- Shields a pump's rubber diaphragm from acid and solvent vapours, and is the face that seals the chamber's rim.
- Datum: the film's clamped rim, at mid-stroke.
- Rim: held between a flat PTFE plate and the diaphragm's rubber, from 86 mm diameter outward, in a recess of 95 mm.
- Centre: bonded to a rigid crown 52 mm across, which moves 4 mm up and 4 mm down, and rocks 2.7° each way.
- Between crown and rim: bonded to a flexible rubber web that is moulded to the film's shape.
- Chamber roof: flat over the crown, then an arc down to the rim. At the top of the stroke only 0.15 mm stays free above the crown.
- Life: 1,400 strokes a minute, up to eight hours at a stretch.
- Two in each pump, 4,000 a year.

Eight hours at 1,400 rpm bend this film 8 × 60 × 1,400 = 672,000 times. PTFE stands the vapours, but it doesn't spring back like rubber when stretched, so the shape has to let it roll.

A flat film would be pulled from 17 mm to √(17² + 4.2²) = 17.51 mm at the bottom of every stroke, or 3%. I give the free ring a convolution 2 mm high. It holds about 0.6 mm of spare length, more than the 0.51 mm needed, and unrolls along the roof's arc at the top. Blends of 3 mm join it to crown and rim.

The crown is domed by 0.2 mm, so that its edge keeps clear of the roof when the rod rocks.

The film is 0.25 mm thick and 94 mm across, which covers the clamped rim and leaves 0.5 mm all round in the recess. It is knife cut from skived film, sodium-etched on one side because rubber won't bond to plain PTFE, and pressed to shape hot in the diaphragm's mould.

The part in FreeCAD (millimetres):

```python
"""Diaphragm film."""

import math

import FreeCAD as App
import Part
from FreeCAD import Vector

CHAMBER_D = 86
CROWN_D = 52
BLEND_R = 3
DIAPHRAGM_D = 94
FILM_T = 0.25
CROWN_DROP = 0.2  # the rod's rock lifts the crown's edge 0.18 near dead centre; the dome keeps the top clearance all over it
ROLL_H = 2  # the convolution is as long as the roof's arc: it unrolls onto the roof at the top, and the stroke doesn't stretch the film


def arc(centre, start, end):
    """The short arc about centre from start to end."""
    middle = (start - centre + end - centre).normalize()
    return Part.Arc(start, centre + middle * (start - centre).Length, end)


def skin(z):
    """The diaphragm's face, from the axis out: domed crown, convolution, flat rim."""
    top = Vector(0, 0, z)
    crown, bore = Vector(CROWN_D / 2, 0, z - CROWN_DROP), Vector(CHAMBER_D / 2, 0, z)
    roll_top = Vector((CROWN_D + CHAMBER_D) / 4, 0, z + ROLL_H)
    dome_r = ((CROWN_D / 2) ** 2 + CROWN_DROP**2) / (2 * CROWN_DROP)
    dome_c = Vector(0, 0, z - dome_r)
    roll = Part.Circle(crown, roll_top, bore)
    roll_c, roll_r = roll.Center, roll.Radius

    # blend between the crown and the convolution, its centre above both
    a, b = dome_r + BLEND_R, roll_r + BLEND_R
    span = roll_c - dome_c
    d = span.Length
    angle = math.atan2(span.z, span.x) + math.acos((a**2 + d**2 - b**2) / (2 * a * d))
    out = Vector(math.cos(angle), 0, math.sin(angle))
    inner_c = dome_c + out * a
    dome_end = dome_c + out * dome_r
    roll_start = roll_c + (inner_c - roll_c) * (roll_r / b)

    # blend between the convolution and the rim
    rise = z + BLEND_R - roll_c.z
    outer_c = Vector(roll_c.x + math.sqrt(b**2 - rise**2), 0, z + BLEND_R)
    roll_end = roll_c + (outer_c - roll_c) * (roll_r / b)
    rim_start = Vector(outer_c.x, 0, z)

    return [
        arc(dome_c, top, dome_end),
        arc(inner_c, dome_end, roll_start),
        Part.Arc(roll_start, roll_top, roll_end),
        arc(outer_c, roll_end, rim_start),
        Part.LineSegment(rim_start, Vector(DIAPHRAGM_D / 2, 0, z)),
    ]


edge = Part.LineSegment(Vector(DIAPHRAGM_D / 2, 0, 0), Vector(DIAPHRAGM_D / 2, 0, FILM_T))
axis = Part.LineSegment(Vector(0, 0, FILM_T), Vector(0, 0, 0))
curves = skin(0) + [edge] + skin(FILM_T)[::-1] + [axis]
profile = Part.Wire([c.toShape() for c in curves])
film = Part.Face(profile).revolve(Vector(0, 0, 0), Vector(0, 0, 1), 360)

result = film
Part.show(result)
```
